A robot's quill hangs in two angular-contact bearings, 12 × 24 × 6 mm, pressed into a holder from both ends. The holder's land keeps their outer rings 17 mm apart, but each holder varies a little. The pair is free of play only if the inner rings are drawn 0.02 mm closer together than the outer ones, within 0.005 mm. A locknut on the quill supplies the pull. Design what goes between the inner rings.

- Quill neck: Ø12, with a 0.5 mm chamfer at its end. It is pushed in last, from below, when nobody can reach between the bearings.
- Inner rings: up to Ø15.8.
- Outer rings: from about Ø20.4. They stand still while the quill turns.
- Holder's land: bore Ø21.5.

The lift's peak thrust is 450 N. We need one for each of 1,200 robots a year.

Length is what matters here. No turned batch would match every holder within 0.005 mm, so each spacer is turned from free-cutting steel with stock on one end, blackened, and ground to its own holder's measured land, less 0.02 mm. For a 17 mm land that is 16.98 mm.

The ends are Ø15.5, so they bear on the inner rings only. The 12.1 mm bore slides over the quill's neck.

Before the quill arrives, a plain tube could drop to one side and block it. The middle is therefore wider, Ø20.5, and the land's bore keeps it within 0.5 mm of centre. The neck's 0.5 mm chamfer and the spacer's own 0.3 mm chamfer then find each other.

The wide part stops 2 mm short of each end. At full length its edge would run 0.01 mm from the outer rings, which don't turn.

CAD program (CadQuery, mm):

```python
"""Quill spacer. Its wide middle keeps it centred between the bearings until the quill comes through."""

import cadquery as cq

QUILL_BEARING = (12, 24, 6)
HOLDER = dict(r=18.5, rear=14, corner=4, high=30, step=13.5, step_x=16, seats=(1, 24), land=21.5)
PRELOAD = 0.02  # each quill's spacer is ground so much shorter, within 0.005, than the measured land of its own holder
QUILL_SPACER = dict(bore=12.1, d=15.5, chamfer=0.3, end=2, guide=HOLDER["land"] - 1, long=HOLDER["seats"][1] - HOLDER["seats"][0] - QUILL_BEARING[2] - PRELOAD)

s, c = QUILL_SPACER, QUILL_SPACER["chamfer"]
guide = cq.Workplane("XY", origin=(0, 0, s["end"])).circle(s["guide"] / 2).extrude(s["long"] - 2 * s["end"])

result = (
    cq.Workplane("XY")
    .circle(s["d"] / 2)
    .extrude(s["long"])
    .union(guide)
    .faces(">Z")
    .workplane(origin=(0, 0, s["long"]))
    .hole(s["bore"])
    .faces("<Z or >Z")
    .edges(cq.selectors.RadiusNthSelector(0))
    .chamfer(c)
)
```
